- Carries the top run of a rubber track belt, so that it doesn't sag onto the track frame. One rail lies on each side of the belt's guide lugs.
- Sits on a flat steel plate 1,100 long, 260 wide and 8 thick, which can be drilled and reached from below as far as 850 behind its front edge, except over a cross wall at 320 to 340. Behind 850 come a second cross wall and the track's drive. Datum: the plate's front edge and centre line.
- The idler's axle is 245 ahead of the datum, the sprocket's 1,355 behind it.
- The belt's smooth inner face runs 30 above the plate. Two rows of lugs, 20 to 38 from the centre line on each side, hang 22 below that face.
- The belt weighs 2.2 kg per 100 mm and passes at up to 75 mm/s, in both directions.
- Wet soil and grit get in.
- 16 a year.

The rail has to fill 30 mm of height and let a gritty wet belt slide over it. Acetal slides well without grease and hardly swells in water, and a worn rail is cheap to replace.

The load is small. The 1.6 m top run weighs about 35 kg, so each rail carries 170 N on a flat 940 x 40: under 0.005 N/mm². Strength doesn't set the 40 mm width; it gives the belt a broad track and still fits beside the lugs.

I saw it from bar, 1,000 long. Both ends are ramped at 45° over the full height, so the belt's inner face is led up whichever way it runs.

Three M8 threads come in from below, so no screw head lies under the belt. They are 20 deep, and the drill, whose 2 mm point isn't drawn, stops 5 mm short of the sliding face, which leaves that much to wear before it meets a hole.

Acetal grows about 0.1 mm per metre and kelvin more than steel. Over 30 K each outer thread shifts 340 x 0.0001 x 30 = 1.0 mm against the plate, and a round 9 mm hole gives an M8 screw only 0.5 mm each way. So I ask the plate's designer for slots of 9 x 12 along the rail at the two outer screws, 120 and 800 behind the plate's front edge. They give (12 - 8) / 2 = 2 mm each way. The middle hole is round, 9 mm, and keeps the rail in its place.

CAD program (CadQuery, mm):

```python
"""Slide rail. Ramped at both ends, and tapped M8 from below

Drawn from the middle of its front end's lower edge, X to the rear and Z up. That point lies 50 behind the plate's front edge,
and 70 to one side or the other of its centre line.
"""

import cadquery as cq

PITCH = {3: 0.5, 4: 0.7, 5: 0.8, 6: 1, 8: 1.25, 10: 1.5, 12: 1.75, 16: 2, 20: 2.5}  # ISO coarse
BELT_R = 178
TRACK_R = 148
SLIDE = (1000, 40, BELT_R - TRACK_R)
SLIDE_TAP = 20
SLIDE_SCREWS = [(70 + 340 * k, 0) for k in range(3)]  # the outer two need slots in the plate, as acetal grows more than steel

length, width, high = SLIDE
result = (
    cq.Workplane("XZ")
    .polyline([(0, 0), (length, 0), (length - high, high), (high, high)])
    .close()
    .extrude(width / 2, both=True)
    .copyWorkplane(cq.Workplane("XY"))
    .pushPoints(SLIDE_SCREWS)
    .circle(8 / 2)
    .cutBlind(SLIDE_TAP)
    .copyWorkplane(cq.Workplane("XY"))
    .pushPoints(SLIDE_SCREWS)
    .circle((8 - PITCH[8]) / 2)
    .cutBlind(SLIDE_TAP + 3)
)
```
